- 200,000 a year, for a 12 g indoor quadcopter where every tenth of a gram counts.
- Covers the cell and electronics, and comes off by hand for a cell change.
- Datum: centre of the frame's top face, +x to the tail, z up.
- Frame, 1 mm thick: at each corner a strut 1.6 mm wide starts at (±10.7, ±5.95) and runs outward at 43.5° to the x axis. A second starts at (±6.6, ±10.1), at 49°. The space between them is open.
- A tongue, |y| up to 4.3, runs to the tail. A charging socket stands on it from x = 15.9.
- Cell: x -7.4 to 13.3, |y| up to 7.1, z 1.5 to 9. It may swell a little.
- Rotors: 30 mm discs centred on (±17.75, ±17.75). Blades come down to z = 11.9.
- Load: a 10 N finger on the roof during fitting.

The cover has to be light and springy enough to snap on and off, so I mould it in PA6 with a 0.65 mm wall. It stands 12.2 mm high, with the peak in the middle, outside the discs. The shoulders fall away where the blades pass.

Four claws go down through the open corners. Their barbs reach 0.85 mm under the slanting struts, with 0.2 mm of play. Because the struts slant, about 0.9 mm of outward movement at the barbs frees them. Four finger tabs on the flanks end 0.1 mm above the frame, so they pass over the struts when spread.

Two keys under the tail wall straddle the tongue with 0.1 mm each side. They centre the cover and still let the flanks move. The wall ends at x = 15.7, just ahead of the socket.

Openings in roof and flanks save mass. The roof's are formed in the mould's opening direction, while the flanks' windows and the claws need a slide on each side.

The model, in FreeCAD:

```python
"""Canopy."""

import math

import FreeCAD as App
import Part
from FreeCAD import Vector

BOARD_T = 1  # the frame board's thickness, +-0.05, which the play behind the barbs takes up
PLAY = 0.2  # behind the canopy's barbs
TONGUE_HALF = 4.3
CANOPY_WALL = 0.65
CANOPY = [(-2.8, -15.3, 15.9, 9.3, 6.4), (0, -15.1, 15.7, 9.15, 6.2), (3, -14.7, 15.5, 9, 5.8), (5.5, -14, 15.3, 8.8, 5.4),
          (7.5, -12.9, 15, 8.5, 5), (9, -11.4, 14.4, 8, 4.7), (10.2, -9.3, 12.9, 7.2, 4.4), (11.1, -6.9, 10.1, 5.9, 4),
          (11.7, -4.5, 7, 4.3, 3.4), (12.05, -2.2, 4.2, 2.5, 2.8), (12.2, -0.2, 2.1, 0.9, 2.4)]
ROOF_OPENINGS = [
    (7, [(-12, 1.7, 0.25), (-1.5, 1.9, 1.2), (2.7, 5.4, 0.25), (-2.5, 5.1, 8), (-7, 3.9, 8)]),
    (7, [(1.7, 2.2, 0.3), (4.4, 2.3, 3), (7, 3.6, 4), (10.3, 4.2, 0.45), (9.8, 5.5, 0.45), (6.6, 5.2, 4)]),
    (6.7, [(-10.8, 4.2, 0.4), (-11, 6.2, 0.4), (-12.4, 6.6, 0.3), (-13.6, 3.7, 0.3)]),
    (8.2, [(9.4, 7, 1), (11.7, 5.7, 2), (13.4, 5, 0.5), (13.7, 9.5, 0.3), (9.4, 9.5, 0.3)])]
TAIL_OPENING = (7.7, [(12.6, 0, 4), (13.3, 3.6, 0.8), (16.5, 3.2, 0.3), (16.5, -3.2, 0.3), (13.3, -3.6, 0.8)])
FLANK_OPENINGS = [
    (3, [(-7.9, 9.3, 0.8), (-4.6, 10.05, 8), (-0.1, 10.4, 0.8), (-2.5, 2.4, 0.7), (-6.1, 2.4, 0.7)]),
    (3, [(0.7, 10.3, 0.7), (5.7, 10.2, 0.7), (5.1, 4.6, 0.6), (2.7, 4.9, 0.9)]),
    (3, [(6.4, 9.9, 0.3), (10.2, 9.5, 2), (13.6, 8.3, 0.6), (14.1, 3, 0.9), (11.7, 3.3, 1), (10.1, 6.2, 4)]),
    (3, [(-12.4, 5.9, 0.4), (-12.9, 3.2, 0.5), (-16, 3.4, 0.3), (-16, 5.2, 0.3)])]
SKIRT = 0.9  # the flank ends this far above the board
CHIN_X, CHIN = -13, 2.2  # ahead of the struts the nose is cut up to this height
TAB_X, TAB_W, TAB_LIFT = 7.1, 1.8, 0.1  # finger tabs; they end above the board, and pass over the struts when the flanks are spread
NOSE_CLAW_X, TAIL_CLAW_X = 10.6, 10.7  # each claw stands 0.1 from its strut
CLAW_W, CLAW_DROP, CLAW_ROOT = 1.05, 2.5, 1.4
BARB = 0.85  # reaches under the end struts' slanting edges, and is free after 0.9 of spread
KEY_Y, KEY_W, KEY_DROP = TONGUE_HALF + 0.1, 1.5, 0.9  # two keys under the tail wall straddle the tongue, and slide along it as the flanks spread


def rounded(corners):
    """A flat face through corners (u, v, radius)."""
    points = [Vector(u, v, 0) for u, v, _ in corners]
    bends = []
    for k, (_, _, radius) in enumerate(corners):
        corner = points[k]
        back = (points[k - 1] - corner).normalize()
        ahead = (points[(k + 1) % len(points)] - corner).normalize()
        inward = (back + ahead).normalize()
        half_angle = back.getAngle(ahead) / 2
        run = radius / math.tan(half_angle)
        bends.append((corner + back * run, corner + inward * (radius / math.sin(half_angle) - radius), corner + ahead * run))
    edges = []
    for (_, _, radius), (start, middle, end), following in zip(corners, bends, bends[1:] + bends[:1]):
        if radius > 0:
            edges.append(Part.Arc(start, middle, end).toShape())
        edges.append(Part.LineSegment(end, following[0]).toShape())
    return Part.Face(Part.Wire(edges))


def upright(face, y):
    """A face drawn in XY, stood up in the XZ plane at y."""
    return face.rotated(Vector(0, 0, 0), Vector(1, 0, 0), 90).translated(Vector(0, y, 0))


def contour(height, nose, tail, half, fullness):
    """One level of the canopy: an oval with full corners."""
    turns = [(math.cos(k * math.tau / 32), math.sin(k * math.tau / 32)) for k in range(32)]
    reach = [(abs(c) ** fullness + abs(s) ** fullness) ** (-1 / fullness) for c, s in turns]
    points = [Vector((nose + tail) / 2 + (tail - nose) / 2 * r * c, half * r * s, height) for (c, s), r in zip(turns, reach)]
    curve = Part.BSplineCurve()
    curve.interpolate(Points=points, PeriodicFlag=True, Parameters=[float(k) for k in range(33)])
    return Part.Wire([curve.toShape()])


def canopy_body(wall=0):
    """The canopy as a solid; with wall, the room inside it."""
    rows = []
    for k, (height, *sides, fullness) in enumerate(CANOPY):
        below, above = CANOPY[max(k - 1, 0)], CANOPY[min(k + 1, len(CANOPY) - 1)]
        slopes = [math.atan2(above[0] - below[0], abs(above[i] - below[i])) for i in (1, 2, 3)]
        drop = wall * math.cos(slopes[2])
        inset = [max(wall - drop * math.cos(s), 0) / math.sin(s) for s in slopes]
        rows.append((height - drop, sides[0] + inset[0], sides[1] - inset[1], sides[2] - inset[2], fullness))
    return Part.makeLoft([contour(*row) for row in rows], True, False, False, 8)


def roof_openings():
    """Eyes, slits and vents that open upward."""
    twins = [(floor, [(x, side * y, r) for x, y, r in corners]) for floor, corners in ROOF_OPENINGS for side in (1, -1)]
    return [rounded(corners).translated(Vector(0, 0, floor)).extrude(Vector(0, 0, CANOPY[-1][0] + 1 - floor))
            for floor, corners in [*twins, TAIL_OPENING]]


def flank_openings(side, reach=12):
    """The windows of one flank."""
    return [upright(rounded(corners), side * near).extrude(Vector(0, side * (reach - near), 0)) for near, corners in FLANK_OPENINGS]


def tail_keys():
    """Two tapered bars; where they cross the tail wall, it reaches down beside the tongue."""
    x = CANOPY[1][2] - 2
    top = KEY_W / 2
    bottom = top - KEY_DROP / math.tan(math.radians(80))
    keys = []
    for side in (-1, 1):
        y = side * (KEY_Y + KEY_W / 2)
        outline = Part.makePolygon([Vector(x, y - top, 0), Vector(x, y - bottom, -KEY_DROP), Vector(x, y + bottom, -KEY_DROP),
                                    Vector(x, y + top, 0), Vector(x, y - top, 0)])
        keys.append(Part.Face(outline).extrude(Vector(8, 0, 0)))
    return keys


def rim_edge(claw_x):
    """The lower edge of a flank from the skirt outward: a tab, then a claw."""
    tab_end, claw_end, catch = TAB_X + TAB_W, claw_x + CLAW_W, -BOARD_T - PLAY
    return [(TAB_X - 0.4, SKIRT), (TAB_X, SKIRT - 0.4), (TAB_X, TAB_LIFT), (tab_end - 0.3, TAB_LIFT), (tab_end, TAB_LIFT + 0.3),
            (tab_end + 0.1, CLAW_ROOT - 0.3), (tab_end + 0.4, CLAW_ROOT), (claw_x - 0.3, CLAW_ROOT), (claw_x, CLAW_ROOT - 0.3),
            (claw_x + 0.3, 0.4 - CLAW_DROP), (claw_x + 0.6, -CLAW_DROP), (claw_end, -CLAW_DROP), (claw_end + BARB, catch - 0.35), (claw_end + BARB, catch),
            (claw_end, catch), (claw_end, 0)]


def under_rim():
    """All below the canopy's lower edge: it leaves the skirt, four tabs, four claws and two keys."""
    chin = [(CHIN_X, 0), (CHIN_X - 0.5, 0.4), (CHIN_X - 1.1, CHIN - 0.3), (CHIN_X - 1.5, CHIN), (-18, CHIN), (-18, -4)]
    side = [(18, -4), (18, 0), *rim_edge(TAIL_CLAW_X)[::-1], *[(-x, z) for x, z in rim_edge(NOSE_CLAW_X)], *chin]
    corners = [(x, z, 0.25 if z > 0.2 or -4 < z < -1.6 or abs(x) < NOSE_CLAW_X else 0) for x, z in side]
    under = upright(rounded(corners), -12).extrude(Vector(0, 24, 0))
    for key in tail_keys():
        under = under.cut(key)
    return under


def make_canopy():
    """Rests on the end struts and the tongue (z = 0)."""
    canopy = canopy_body().cut(under_rim())
    canopy = canopy.cut(canopy_body(CANOPY_WALL))
    for opening in [*roof_openings(), *flank_openings(1), *flank_openings(-1)]:
        canopy = canopy.cut(opening)
    return canopy


result = make_canopy()
Part.show(result)
```
